In a robot's forearm, two small servomotors each drive a hollow shaft through a toothed belt at 1:1. This is the pulley on the motor.

- Datum: the motor's flange face.
- Motor shaft: 14 mm across and 30 mm long. Its key is 5 mm wide, stands 2 mm proud and lies 8 to 28 mm from the datum.
- Belt: HTD 5M, 9 mm wide, with its middle 46 mm from the datum.
- The other pulley has 30 teeth and a flange on the side away from the motor.
- Up to 3 N m and about 6,100 rpm, reversing constantly.
- The pulley goes in with its motor, through a 71.5 mm hole.
- Dry, closed belt room; 200 pieces a year.

The belt runs 16 mm beyond the end of the shaft, so the pulley needs a long hub that carries its teeth out past it.

I turn it from 7075-T6, which is light for a reversing drive and hard enough for teeth. The 30 tooth gaps are then milled. The toothed face is 46.6 mm across and 11 mm wide, for a 9 mm belt. One flange, 51 mm across, stands on the motor side. The other pulley's flange guards the opposite side, so the belt can't run off, and everything passes the 71.5 mm hole.

The hub is 32 mm across and starts 6 mm from the motor face. A keyway carries the torque: 3 N m at 8 mm radius is 375 N, on 2 × 20 mm of key, or about 9 MPa. An M4 set screw over the key only keeps the pulley from sliding.

The model, in CadQuery:

```python
"""Motor pulley."""

import math
import cadquery as cq

LEAD_IN = 0.4  # chamfer on turned edges and on the mouths of seats

SHAFT = 14
KEY = 5  # DIN 6885
KEY_RISE = 2

BELT_PITCH = 5
BELT_LINE = 0.57
BELT_GROOVE = 3.2
BELT_DEPTH = 2.2
ARM_TEETH = 30
PULLEY_FACE = 11
PULLEY_FLANGE = 2
BELT_AHEAD = 46

SET_SCREW = 4
SCREW_Z = 18

HUB = 32
HUB_Z = 6
FACE_AT = BELT_AHEAD - PULLEY_FACE / 2
FLANGE_AT = FACE_AT - PULLEY_FLANGE
END = FACE_AT + PULLEY_FACE

outside = round(ARM_TEETH * BELT_PITCH / math.pi - 2 * BELT_LINE, 2)
hub_r, flange_r, rim_r, bore_r = HUB / 2, round(outside + 4) / 2, outside / 2, SHAFT / 2

# (radius, z) up the outside and back down the bore
profile = [
    (hub_r - LEAD_IN, HUB_Z),
    (hub_r, HUB_Z + LEAD_IN),
    (hub_r, FLANGE_AT),
    (flange_r - LEAD_IN, FLANGE_AT),
    (flange_r, FLANGE_AT + LEAD_IN),
    (flange_r, FACE_AT - LEAD_IN),
    (flange_r - LEAD_IN, FACE_AT),
    (rim_r, FACE_AT),
    (rim_r, END - LEAD_IN),
    (rim_r - LEAD_IN, END),
    (bore_r + LEAD_IN, END),
    (bore_r, END - LEAD_IN),
    (bore_r, HUB_Z + LEAD_IN),
    (bore_r + LEAD_IN, HUB_Z),
]
wheel = cq.Workplane("XZ").polyline(profile).close().revolve(360, (0, 0), (0, 1))

belt_grooves = (
    cq.Workplane("XY", origin=(0, 0, FACE_AT))
    .polarArray(rim_r - BELT_DEPTH + 5, 0, 360, ARM_TEETH)
    .slot2D(10, BELT_GROOVE)
    .extrude(PULLEY_FACE)
)

keyway = cq.Workplane("XY").box(
    bore_r + KEY_RISE + 0.3, KEY, 2 * BELT_AHEAD, centered=(False, True, False)
)

# a set screw on +x only keeps the pulley in place
screw_hole = (
    cq.Workplane("YZ", origin=(bore_r - 1, 0, SCREW_Z))
    .circle(SET_SCREW / 2)
    .extrude(hub_r - bore_r + 2)
)

result = wheel.cut(belt_grooves).cut(keyway).cut(screw_hole)
```
